Along each long edge of a robot's plywood deck runs a member that stiffens the deck and carries an instrument post. It lies between two cross members whose facing sides are 1,090 mm apart; the datum is midway. The post, 30 mm square and 960 mm tall with an M8 thread in its foot, stands on top, 30 mm ahead. The deck lies flat against the underside, with M6 screws coming up at 470 mm ahead and at 30 and 470 mm behind. A bracing plate for the post takes M6 screws on the outer side, 40 and 200 mm behind. Customers will add instruments later with hand tools. Ten a year; outdoors.

Screws arrive from below and from the side, and more will follow at places nobody knows yet. Slotted 30 × 30 mm profile in 6063-T6 takes them all with nuts in its grooves, so the deck and bracing plate need no holes in the rail.

It is sawn to 1,090 mm to fill the space between the cross members. The only drilled hole is for the post, 30 mm ahead of the middle. An M8 cap screw goes up through the rail into the post's foot.

The deck lies against that underside, so the head has to disappear. A counterbore 14 mm wide and 9 mm deep takes the 13 mm head, 8 mm high, and leaves 21 mm of profile under it. Sawing and one drilling setup suit this volume.

CAD program (CadQuery, mm):

```python
"""Side rail, built lengthwise: z points ahead from midway between the cross members, x points up, and the underside is at x = -15."""

import cadquery as cq

TAP_DRILL = {3: 2.5, 4: 3.3, 5: 4.2, 6: 5, 8: 6.8, 10: 8.5, 12: 10.2}
CLEAR = {3: 3.4, 4: 4.5, 5: 5.5, 6: 6.6, 8: 9, 10: 11, 12: 13.5, 16: 17.5}
DECK_L = 1150
BAR, SLOT, SLOT_LIP, SLOT_DEPTH, SLOT_ROOM = 30, 8.2, 2.1, 9, 16.5  # profile 30 x 30, slot 8
HALF = BAR / 2
SINK = {6: (13, SLOT_DEPTH), 8: (14, SLOT_DEPTH)}
PORTAL_X = 30

length = DECK_L - 2 * BAR

piece = (
    cq.Workplane("XY")
    .box(BAR, BAR, length)
    .edges("|Z")
    .fillet(2)
    .faces(">Z")
    .workplane(origin=(0, 0, 0))
    .hole(TAP_DRILL[8])
    .faces(">Z")
    .workplane(origin=(0, 0, 0))
    .rarray(23.4, 23.4, 2, 2)
    .hole(3.4)
)

floor, under = HALF - SLOT_DEPTH, HALF - SLOT_LIP
flank = [(floor, 3.85), (under - 2.5, SLOT_ROOM / 2), (under, SLOT_ROOM / 2), (under, SLOT / 2), (BAR, SLOT / 2)]
slot = (
    cq.Workplane("XY")
    .polyline([(x, -y) for x, y in flank] + flank[::-1])
    .close()
    .extrude(length / 2, both=True)
)
for angle in (0, 90, 180, 270):
    piece = piece.cut(slot.rotate((0, 0, 0), (0, 0, 1), angle))

# Counterbored screw hole from the underside
result = (
    piece.copyWorkplane(cq.Workplane("ZY", origin=(-HALF, 0, 0)))
    .pushPoints([(PORTAL_X, 0)])
    .cboreHole(CLEAR[8], *SINK[8], depth=BAR)
)
```
